We need the part that centres a KF16 flange on a KF10 flange in a clamped vacuum joint, holds their faces apart and carries the O-ring. Measured from the joint's mid-plane, the steel flange faces sit at -1.95 mm (KF16) and +1.95 mm (KF10), within 0.1 mm overall; their coaxial recesses are 17.2 and 12.2 mm across and 2.5 mm deep, and they must line up within 0.5 mm. The O-ring, 18.42 mm bore by 5.33 mm cord, lies on the mid-plane, wants 1 to 5% stretch, and must stay on in handling yet come off with fingers. Leave at least 9 mm clear for gas, and expect 600 N of surplus clamp force, 1e-7 mbar, 150 °C bakes and repeated washing, on 5,000 parts a year.

The surplus clamp force has to go through metal, so a 3.9 mm web separates the faces. Pilots of 17 and 12 mm give 0.2 mm of play, and at 2.05 mm high they clear the recess floors. Their R0.1 roots end within the radial play, so a centred flange lands flat.

The O-ring sits in a concave seat with an 18.9 mm root, which stretches it 2.6%. Lips 20 mm across stand 0.55 mm above the root; fingers can stretch the rubber 9% to pass them. A 0.5 mm straight band lets the root be gauged.

Stainless 304 resists bruising by the flanges and needs no plating. The narrowest solid section, between the 17.2 mm recess and the root, is 48 mm², so 600 N gives 12 MPa. Turning from bar cuts pilots, seat and the straight 10 mm bore in one grip, which keeps them concentric; the parted end is faced in a second.

The part in FreeCAD (millimetres):

```python
"""Carrier. Z = 0 is the end of the KF16 pilot; the joint's mid-plane is at MID_Z, 4 mm up."""

import math
import FreeCAD as App
import Part
from FreeCAD import Vector

CORD_D = 5.33
HEIGHT = 8
BORE_D = 10  # straight through both pilots
KF10_D = 12  # enters the 12.2 recess of an ISO 2861 KF10 flange
KF16_D = 17  # enters the 17.2 recess of an ISO 2861 KF16 flange
WEB_D = 20
WEB_T = 3.9  # ISO 2861 stop for both flange faces: 26% squeeze on the fitted cord
SEAT_D = 18.9  # root of the seat: stretches the O-ring 2.6%
SEAT_R = CORD_D / 2  # cradles the cord against the air's push
SEAT_FLAT = 0.5  # straight band at the root, where its diameter is gauged
ROOT_R = 0.1  # where a pilot meets the web: it ends inside the recess, so the flange lands on the flat
BORE_CHAMFER = 0.2
PILOT_CHAMFER = 0.15
LIP_CHAMFER = 0.1
MID_Z = HEIGHT / 2
WEB_BOTTOM = MID_Z - WEB_T / 2
WEB_TOP = MID_Z + WEB_T / 2
SEAT_RISE = math.sqrt(SEAT_R ** 2 - (SEAT_FLAT / 2) ** 2)  # from the root out to the centre of the seat's arc


def circles(part, *diameters):
    """The part's round edges of these diameters, from the bottom up."""
    edges = [e for e in part.Edges if isinstance(e.Curve, Part.Circle)]
    edges = [e for e in edges if round(2 * e.Curve.Radius, 2) in diameters]
    return sorted(edges, key=lambda e: e.CenterOfMass.z)


# KF16 pilot
kf16_pilot = Part.makeCylinder(KF16_D / 2, WEB_BOTTOM)
# Web
web = Part.makeCylinder(WEB_D / 2, WEB_T, Vector(0, 0, WEB_BOTTOM))
# KF10 pilot
kf10_pilot = Part.makeCylinder(KF10_D / 2, HEIGHT - WEB_TOP, Vector(0, 0, WEB_TOP))
carrier = web.multiFuse([kf16_pilot, kf10_pilot]).removeSplitter()
# Gas passage
carrier = carrier.cut(Part.makeCylinder(BORE_D / 2, HEIGHT))
# O-ring seat between two lips
seat = Part.makeTorus(SEAT_D / 2 + SEAT_RISE, SEAT_R, Vector(0, 0, MID_Z))
seat = seat.cut(Part.makeCylinder(SEAT_D / 2, HEIGHT))
carrier = carrier.cut(seat)
# Roots, lead-ins and broken edges
carrier = carrier.makeFillet(ROOT_R, circles(carrier, KF10_D, KF16_D)[1:3])
ends = circles(carrier, KF10_D, KF16_D)
carrier = carrier.makeChamfer(PILOT_CHAMFER, [ends[0], ends[-1]])
carrier = carrier.makeChamfer(BORE_CHAMFER, circles(carrier, BORE_D))
lips = circles(carrier, WEB_D)
carrier = carrier.makeChamfer(LIP_CHAMFER, [lips[0], lips[-1]])

result = carrier
Part.show(result)
```
